Link wanted: it swings on a toy's side plate and carries the top of a leg, 30 mm from pivot to pivot. Eight go into each toy, 1.6 million a year.

Take its back face, next to the plate, as zero.

- At the plate: a fixed 4.2 mm peg with two 1.9 mm ears, 2 mm either side of its centre. The ears' undersides are at 2.2 mm. In use they stand 55 to 109 degrees from the link's length.
- At the leg: an eye 3 mm thick, lying from 2.2 to 5.2 mm, with a 4.5 mm hole and two keyways 2.2 mm wide, reaching 3.1 mm from the centre. In use the keyways stand 49 to 117 degrees from the link's length. Both swings include the leg's second knee hole, for a long stride.

A child joins both by hand, and they must not fall apart in play. Walking puts about 0.5 N along the link; handling puts in more.

Both joints can be bayonets: push together at one angle, turn, and the ears hold. The given swings never bring ears and keyways closer than 49 degrees, so the joints need no clip or pin.

The plate end has a 4.5 mm hole with keyways along the link. The leg end has its own 4.2 mm peg, with ears also along the link. Their undersides are at 5.4 mm, which leaves the eye 0.4 mm of end play, and they overlap the eye's round hole by 0.7 mm.

Walking's 0.5 N is trivial, so handling sets the section: a blade 2 mm thick, 8.4 mm wide at the ends and bowed to 10 in the middle. The keyways keep 1.1 mm of wall.

At 1.6 million a year I want a plain two-part mould. The back is flat, and two holes through the blade let mould pins form the undersides of the ears. The material is ABS, and the front edges are rounded for fingers.

The model, in OpenSCAD:

```openscad
// Upper rocker.

$fn = 96;

SLIGHT_DRAFT = 0.6;
SHUT_OFF = 3;  // where steel shuts on steel
PLAY = 0.3;  // on the diameter of a pivot
END_PLAY = 0.2;  // along the pivot
LEAD_IN = 0.4;
UPPER_LENGTH = 30;
LINK_T = 2;
EYE_T = 3;
PEG_D = 4.2;
EAR_D = 1.9;
EAR_AT = 2;
PEG_TOP = 1;  // above the ears' underside
EAR_T = 1.6;  // above the ears' underside
EAR_CORE_D = 2;
EYE_D = 8.4;
BLADE_W = 10;
EPS = 0.01;

function polar(radius, angle, centre = [0, 0]) =
    centre + radius * [cos(angle), sin(angle)];

function slope(height, angle) = height * tan(angle);

// Points of an arc without its last one, where the next arc begins.
function arc(radius, from, to, centre = [0, 0], steps = 48) =
    [for (i = [0:steps - 1]) polar(radius, from + (to - from) * i / steps, centre)];

module pair(x) {
    for (side = [-1, 1])
        translate([side * x, 0]) children();
}

// A pivot hole with two ways for the ears of a bayonet peg.
module keyhole() {
    circle(d = PEG_D + PLAY);
    hull()
        pair(EAR_AT) circle(d = EAR_D + PLAY);
}

// An ear with a rounded top edge.
module ear() {
    rotate_extrude()
        polygon(concat(
            [[0, 0], [EAR_D / 2, 0]],
            [for (i = [0:24])
                polar(LEAD_IN, 90 * i / 24, [EAR_D / 2 - LEAD_IN, EAR_T - LEAD_IN])],
            [[0, EAR_T]]
        ));
}

// A peg whose two ears begin at that height.
module bayonet_peg(height) {
    foot_r = PEG_D / 2 + slope(height - LINK_T / 2, SLIGHT_DRAFT);
    peg_h = height + PEG_TOP;
    cylinder(h = peg_h, r1 = foot_r, r2 = foot_r - slope(peg_h, SLIGHT_DRAFT));
    translate([0, 0, height])
        pair(EAR_AT) ear();
}

// The two holes through which the mould reaches under a peg's ears.
module ear_cores(height) {
    translate([0, 0, height])
        mirror([0, 0, 1])
            pair(EAR_AT)
                cylinder(h = height + EPS, r1 = EAR_CORE_D / 2,
                         r2 = EAR_CORE_D / 2 + slope(height + EPS, SHUT_OFF));
}

LINK_PEG_H = LINK_T + EYE_T + 2 * END_PLAY;
UPPER_PEGS = [[UPPER_LENGTH, 0]];

// A link with round ends and bowed sides, from the origin along X.
module blade(length, end_w, middle_w, inset = 0) {
    lean = 2 * atan2(middle_w - end_w, length);
    end_r = end_w / 2;
    side_r = end_r + length / 2 / sin(lean);
    side_y = side_r - middle_w / 2;
    polygon(concat(
        arc(side_r - inset, 90 + lean, 90 - lean, [length / 2, -side_y]),
        arc(end_r - inset, 90 - lean, lean - 90, [length, 0]),
        arc(side_r - inset, lean - 90, -lean - 90, [length / 2, side_y]),
        arc(end_r - inset, 270 - lean, 90 + lean)
    ));
}

// The blade with its upper edge rounded.
module rounded_blade() {
    hull()
        for (i = [0:16]) {
            angle = 90 * i / 16;
            linear_extrude(height = LINK_T - LEAD_IN * (1 - sin(angle)))
                blade(UPPER_LENGTH, EYE_D, BLADE_W, LEAD_IN * (1 - cos(angle)));
        }
}

difference() {
    union() {
        difference() {
            rounded_blade();
            translate([0, 0, -EPS])
                linear_extrude(height = LINK_T + 2 * EPS) keyhole();
        }
        for (at = UPPER_PEGS)
            translate(at) bayonet_peg(LINK_PEG_H);
    }
    for (at = UPPER_PEGS)
        translate(at) ear_cores(LINK_PEG_H);
}
```
